A front wheel of a robotic mower has an open rim with a flat web. Design the outer cover that gives the wheel its face. Heights are from the web's outer side.

- The web has five 3.3 mm holes on radius 68, for 2.9 mm screws from behind.
- An accent ring must be clamped: its flange, radius 84 to 87, has its top at 19.6 mm. Its band begins at radius 87.
- The tyre's outer face is at 22 mm; stay within 2 mm of it.
- The wheel nut, 13 mm across flats, ends at 12.3 mm and must be reachable with a socket while the cover stays on.
- A snap-in cap closes that access: head Ø27 × 2, legs Ø23.8 that catch 15 mm above the web.
- Sun, mud, knocks against edging.
- 60,000 a year.

ASA stands sun without paint, and a face with hollows and vanes is only sensible as an injection moulding.

The disc is Ø173 and 2.2 mm thick, with its face at 23 mm, 1 mm outside the tyre. Its edge lies on the accent ring's flange, so that the cover's screws can hold both pieces. Bosses that met the web just as the edge meets the flange at 19.6 mm would leave nothing to press with, so they end 0.3 mm above the web: the screws draw them down into that gap and press the edge onto the flange.

Five bosses reach down towards the web on radius 68. The screws enter them from behind, out of sight.

In the middle a sleeve with a 24 mm bore lets a socket reach the nut. It ends 15 mm above the web, where the cap's legs catch behind it, and a seat Ø27.5 × 2 mm takes the cap's head flush.

Five swirled hollows, 10 mm deep, turn a flat plate into a folded one, which is stiffer at the same wall. Their backs stay about 11 mm clear of the web.

The part in FreeCAD (millimetres):

```python
"""Wheel cover. z runs outwards from the tyre's inner face; the web's outer side, the brief's zero, is at z = 20."""

import math
import FreeCAD as App
import Part
from FreeCAD import Vector

DRAFT = 1
PIN_DRAFT = 0.6


def polar(radius, angle, centre=(0, 0)):
    return (centre[0] + radius * math.cos(math.radians(angle)), centre[1] + radius * math.sin(math.radians(angle)))


def around(radius, count, first=0, centre=(0, 0)):
    return [polar(radius, first + 360 * k / count, centre) for k in range(count)]


SMALL = (2.9, 9.5, 2.3, 3.3, 6.2)
RING_R = (87, 89.5)
WEB_Z = (17, 20)
COVER_Z, COVER_T, COVER_R = 43, 2.2, RING_R[0] - 0.5
SPOKES = 5
SCOOP_MOUTH = [(-5, 24), (17, 17), (29, 75), (8, 80), (-14, 79), (-30, 46)]
SCOOP_FLOOR = [(-3, 27), (14, 22), (24, 66), (8, 70), (-7, 70), (-8, 44)]
SCOOP_DEPTH = 10
COVER_SCREWS = around(68, SPOKES, 56)
CLAMP_GAP = 0.3  # the bosses stop this far above the web, so that the screws press the edge onto the ring's flange
CAP_D, CAP_BORE, CAP_HEAD_Z, CAP_BARB_Z = 27, 24, COVER_Z - 2, COVER_Z - 8


def outline(corners, z, grow=0):
    """The corners of a counterclockwise polygon at height z, with its sides moved outwards by grow."""
    points = [Vector(x, y, z) for x, y in corners]
    moved = []
    for i, point in enumerate(points):
        before = (point - points[i - 1]).normalize()
        after = (points(i + 1) if callable(points) else points[(i + 1) % len(points)]) - point
        after.normalize()
        n1, n2 = Vector(before.y, -before.x, 0), Vector(after.y, -after.x, 0)
        moved.append(point + (n1 + n2) * (grow / (1 + n1.dot(n2))))
    return moved


def closed(points):
    return Part.makePolygon(points + points[:1])


def prism(corners, start, end, draft=DRAFT):
    """The polygon drawn from start up to end, narrowing by the draft."""
    low = outline(corners, start)
    high = outline(corners, end, -(end - start) * math.tan(math.radians(draft)))
    loops = [low[::-1], high]
    for i in range(len(low)):
        j = (i + 1) % len(low)
        loops.append([low[i], low[j], high[j], high[i]])
    return Part.makeSolid(Part.makeShell([Part.Face(closed(loop)) for loop in loops]))


def disc(d, start, end, draft=DRAFT, at=(0, 0)):
    """A disc drawn from start to end, narrowing by the draft."""
    height = abs(end - start)
    end_r = d / 2 - height * math.tan(math.radians(draft))
    return Part.makeCone(d / 2, end_r, height, Vector(at[0], at[1], start), Vector(0, 0, math.copysign(1, end - start)))


def turned(*profile):
    """A profile of (radius, z) revolved about an upright axis."""
    face = Part.Face(closed([Vector(r, 0, z) for r, z in profile]))
    return face.revolve(Vector(0, 0, 0), Vector(0, 0, 1), 360)


def spun(shape):
    return [shape.rotated(Vector(0, 0, 0), Vector(0, 0, 1), 360 * k / SPOKES) for k in range(SPOKES)]


def bosses(shape, points, face, root, screw):
    """Screw bosses from their root to their face, cored down to the root."""
    spread = 2 * abs(face - root) * math.tan(math.radians(DRAFT / 2 + 0.1))
    start = root + math.copysign(0.5, root - face)
    shape = shape.fuse([disc(screw[4] + spread, start, face, DRAFT / 2 + 0.1, p) for p in points]).removeSplitter()
    return shape.cut([disc(screw[2], face, root, PIN_DRAFT, p) for p in points])


def scoops(grow):
    """The five swirled hollows between the spokes."""
    mouth = closed(outline(SCOOP_MOUTH, COVER_Z + 0.1 - grow * 0.7, grow))
    floor = closed(outline(SCOOP_FLOOR, COVER_Z - SCOOP_DEPTH - grow, grow))
    return spun(Part.makeLoft([mouth, floor], True, True))


edge, back = COVER_R, COVER_Z - COVER_T
cover = turned((0, back), (edge - 2.2, back), (edge - 2.1, 39.6), (edge, 39.6), (edge - 0.05, COVER_Z - 0.6), (edge - 0.7, COVER_Z), (0, COVER_Z))
cover = cover.fuse(scoops(COVER_T)).removeSplitter()
cover = cover.cut(scoops(0)).removeSplitter()

vanes = []
for corners in (
    [(4.4, 22), (7, 22), (12, 72), (9.4, 72)],
    [(13.6, 19), (15.4, 19), (25.6, 71), (23.8, 71)],
):
    vanes += spun(prism(corners, COVER_Z - SCOOP_DEPTH - 1, COVER_Z - 4, 2))
cover = cover.fuse(vanes).removeSplitter()

cover = cover.fuse(turned((0, CAP_BARB_Z), (CAP_BORE / 2 + 2.2, CAP_BARB_Z), (CAP_BORE / 2 + 2.3, back - 2), (CAP_D / 2 + 2, back - 2), (CAP_D / 2 + 2.1, back), (0, back))).removeSplitter()
cover = cover.cut(turned((21.5, COVER_Z + 0.1), (23.5, COVER_Z - 0.9), (24.3, COVER_Z + 0.1)))
cover = cover.cut(disc(CAP_BORE, CAP_BARB_Z, COVER_Z, -DRAFT))
cover = cover.cut(disc(CAP_D + 0.5, CAP_HEAD_Z, COVER_Z + 1, -DRAFT))
cover = bosses(cover, COVER_SCREWS, WEB_Z[1] + CLAMP_GAP, back, SMALL)

result = cover.removeSplitter()
Part.show(result)
```
